Ground plate of a robot's lifting column. Datum: the lift screw's axis, x across, y to the rear, in mm.

- Below, a flat base with M10 threads at x ±143; y −85, 30, 225, 310.
- Standing on it, with M8 threads in their lower ends: a back plate with an 18 thick foot, middle at y 166, threads at x ±50, ±140; two ribs at x ±102, y 220, 270, 313; a post at x 89.5, y −142, −120.
- Screwed down from above: screw bearing, M8 at (±115, ±35); servo, M10 at (±65, 246 and 296); buffers, M5 at x ±39, ±111, y 112.
- A 16 mm cable passage at (−110, 76).
- Room: x ±166, y −164 to 345.
- Loads: 8 kN along the screw, 1,000 Nm overturning.
- 300 a year.

Everything the lift carries is located from this plate, so it is mostly a hole pattern. Laser-cut S235, 320 × 493 × 15 mm with 8 mm corners, suits 300 a year; holes and threads follow in a jig.

The plate lies flat on the base, so the twelve screws into back plate, ribs and post come from below and are countersunk. What is screwed down from above gets threads right through. The servo's M10 reach 10 mm into the steel, one diameter of thread.

A groove 18.1 mm wide and 1 mm deep is milled for the back plate's foot. It sets the back plate square across the plate, which screws in clearance holes can't do.

The 8 kN of the screw comes to 2 kN on each of four M8. Overturning sideways gives 1,000 / 0.286 = 3.5 kN along one row of four M10, under 0.9 kN each.

CAD program (CadQuery, mm):

```python
"""Lift foot."""

import cadquery as cq

CLEAR = {3: 3.4, 4: 4.5, 5: 5.5, 6: 6.6, 8: 9, 10: 11, 12: 13.5}
FLAT_HEAD = {3: 6.72, 4: 8.96, 5: 11.2, 6: 13.44, 8: 17.92}       # ISO 10642
SUNK = 0.4                              # countersunk heads lie this far under the face
SLIP = 0.1                              # play of a pilot, on the diameter
COLUMN = 200
ROLLED = 20                             # such plate comes 19.4 to 21.3 thick (EN 10029 A), so every fit across it is milled to size
SLIDE_T = 19
SLIDE_SEAT = 1
SLIDE_Y = COLUMN / 2 - 1                # the column's face is milled for the slide plate
BLOCK = (48, 40, 84)
RAIL_Y = SLIDE_Y + SLIDE_T - SLIDE_SEAT + BLOCK[1]
RAIL_SEAT = 2
LIFT_W, LIFT_FOOT_T, LIFT_FRONT, LIFT_REAR = 320, 15, -158, 335
BACK_T = ROLLED
GUSSET_X = 102
LET_IN = 1
TONGUE_T = BACK_T - RAIL_SEAT
BACK_FOOT_X = (-140, -50, 50, 140)
GUSSET_FOOT = (45, 95, 138)
BACK_Y = RAIL_Y - RAIL_SEAT
LIFT_BOLTS = [(x, y) for x in (-143, 143) for y in (-85, 30, 225, 310)]
BUFFER_SCREWS = 72
BUFFER_X, BUFFER_Y = 75, 112
STOOL_BOLTS = (230, 70)
CHAIN_R = 110
CHAIN_X = 130
CHAIN_END = (50, 22, 30)
CHAIN_OFF = 8
CHAIN_POST = (40, 15)
SERVO_Y = 279
SERVO_SLOTS = (130, 50)
BELT_SLACK, BELT_TAKE_UP = 20, 4        # forward, to get the belt over the flanges; back, by the jack screw
RISER_Y = SERVO_Y - (BELT_SLACK - BELT_TAKE_UP) / 2


def square(a, b=None):
    return [(sx * a / 2, sy * (b or a) / 2) for sx in (-1, 1) for sy in (-1, 1)]


SENSOR_WAY = 16
SENSOR_WAY_AT = (-110, 76)
CHAIN_Y = SLIDE_Y - CHAIN_OFF - CHAIN_END[1] / 2        # of the moving end
FIXED_Y = CHAIN_Y - 2 * CHAIN_R
POST_AT = (CHAIN_X - CHAIN_END[0] / 2 - CHAIN_OFF, FIXED_Y + (CHAIN_POST[0] - CHAIN_END[1]) / 2)      # edgewise, beside the chain
POST_SCREWS = [(-CHAIN_POST[1] / 2, s * 11) for s in (-1, 1)]
GROOVE_Y, BACK_GROOVE = RAIL_Y + TONGUE_T / 2, TONGUE_T + SLIP
FRAME_SCREWS = [
    *((x, GROOVE_Y) for x in BACK_FOOT_X),
    *((s * GUSSET_X, BACK_Y + BACK_T + y) for s in (-1, 1) for y in GUSSET_FOOT),
    *((POST_AT[0] + x, POST_AT[1] + y) for x, y in POST_SCREWS),
]
SERVO_BOLTS = [(x, RISER_Y + y) for x, y in square(*SERVO_SLOTS)]
BUFFER_HOLES = [(s * BUFFER_X + t * BUFFER_SCREWS / 2, BUFFER_Y) for s in (-1, 1) for t in (-1, 1)]


def make_lift_foot():
    plate = (
        cq.Workplane("XY", origin=(0, (LIFT_FRONT + LIFT_REAR) / 2, 0))
        .rect(LIFT_W, LIFT_REAR - LIFT_FRONT)
        .extrude(LIFT_FOOT_T)
        .edges("|Z")
        .fillet(8)
    )
    plate = (
        plate.faces(">Z")
        .workplane(origin=(0, 0, LIFT_FOOT_T))
        .pushPoints(LIFT_BOLTS)
        .hole(CLEAR[10])
        .pushPoints([SENSOR_WAY_AT])
        .hole(SENSOR_WAY)
        .pushPoints(SERVO_BOLTS)
        .hole(10)
        .pushPoints(square(*STOOL_BOLTS))
        .hole(8)
        .pushPoints(BUFFER_HOLES)
        .hole(5)
        .pushPoints([(0, GROOVE_Y)])
        .rect(LIFT_W, BACK_GROOVE)
        .cutBlind(-LET_IN)
    )
    # seen from below, y runs the other way
    return (
        plate.faces("<Z")
        .workplane(origin=(0, 0, 0))
        .pushPoints([(x, -y) for x, y in FRAME_SCREWS])
        .cskHole(CLEAR[8], FLAT_HEAD[8] + 2 * SUNK, 90)
    )


result = make_lift_foot()
```
